Where a robot's door leaf meets the fixed side wall there is a 2 mm upright seam, and dust and splashes should be stopped behind it. Both walls are 3 mm thick and follow one corner, whose inner face has 82 mm radius about (120, -144) from the cabinet's centre; the fixed wall ends at y = -186 and the leaf begins at y = -188. The leaf arrives from outside and is driven with little force, so it must not be held off. Door arms pass above and below, which leaves 231 mm of height free between them. Indoors, with daily wiping, 1,200 a year.

A weak door drive calls for a seal that bends rather than one that is squeezed. I use an EPDM strip with a base, a thin lip and a bead. The base, 1.75 mm thick and about 12 mm wide, is bonded inside the fixed wall. From it a 1 mm lip reaches some 8 mm across the seam and carries a 2.6 mm bead behind the leaf's edge.

At rest the bead stands 0.6 mm into the leaf's path, so the closing leaf pushes it back and the lip keeps it in touch. The section is constant, which suits extrusion, and it follows the corner's curve so that it lies flat against the wall.

Cut to 204 mm, it stays clear of the arms. Above and below it the seam remains open, so this is a splash guard and no watertight joint.

The model, in CadQuery:

```python
"""Jamb seal."""

import math
import cadquery as cq

HALF_W = 210
HALF_D = 235
FRONT_R, CORNER_R = 1200, 85
SIDE_R = 2000
SKIN, SEAM = 3, 2
LEAF_Y = -188
SEAL_L, SEAL_BEAD, SEAL_PRESS = 204, 2.6, 0.6


def corner_centre():
    """The centre of the corner that is tangent to the front bow and the side bow."""
    x, y = HALF_W - CORNER_R, HALF_D - CORNER_R
    for _ in range(20):
        x = HALF_W - SIDE_R + math.sqrt((SIDE_R - CORNER_R) ** 2 - y * y)
        y = HALF_D - FRONT_R + math.sqrt((FRONT_R - CORNER_R) ** 2 - x * x)
    return x, y


def strip(gap, y0, y1):
    """The seal's strip round the corner from y0 to y1, its outside so far inside the skin."""
    x, y = corner_centre()
    window = (
        cq.Workplane("XY", origin=(HALF_W, (y0 + y1) / 2, 0))
        .box(HALF_W, y1 - y0, SEAL_L)
    )
    return (
        cq.Workplane("XY", origin=(x, -y, -SEAL_L / 2))
        .circle(CORNER_R - SKIN - gap)
        .circle(CORNER_R - SKIN - 1.8)
        .extrude(SEAL_L)
        .intersect(window)
    )


# Bonded inside the side shell's edge; the shut leaf presses the bead on its thin lip back.
cx, cy = corner_centre()
tip = LEAF_Y - 5
bead_r = CORNER_R - SKIN + SEAL_PRESS - SEAL_BEAD / 2

bead = (
    cq.Workplane("XY", origin=(cx + math.sqrt(bead_r ** 2 - (tip + cy) ** 2), tip, -SEAL_L / 2))
    .circle(SEAL_BEAD / 2)
    .extrude(SEAL_L)
)

seal = (
    strip(0.05, LEAF_Y + SEAM, tip + 18)
    .union(strip(0.8, tip, LEAF_Y + SEAM))
    .union(bead)
)

result = seal
```
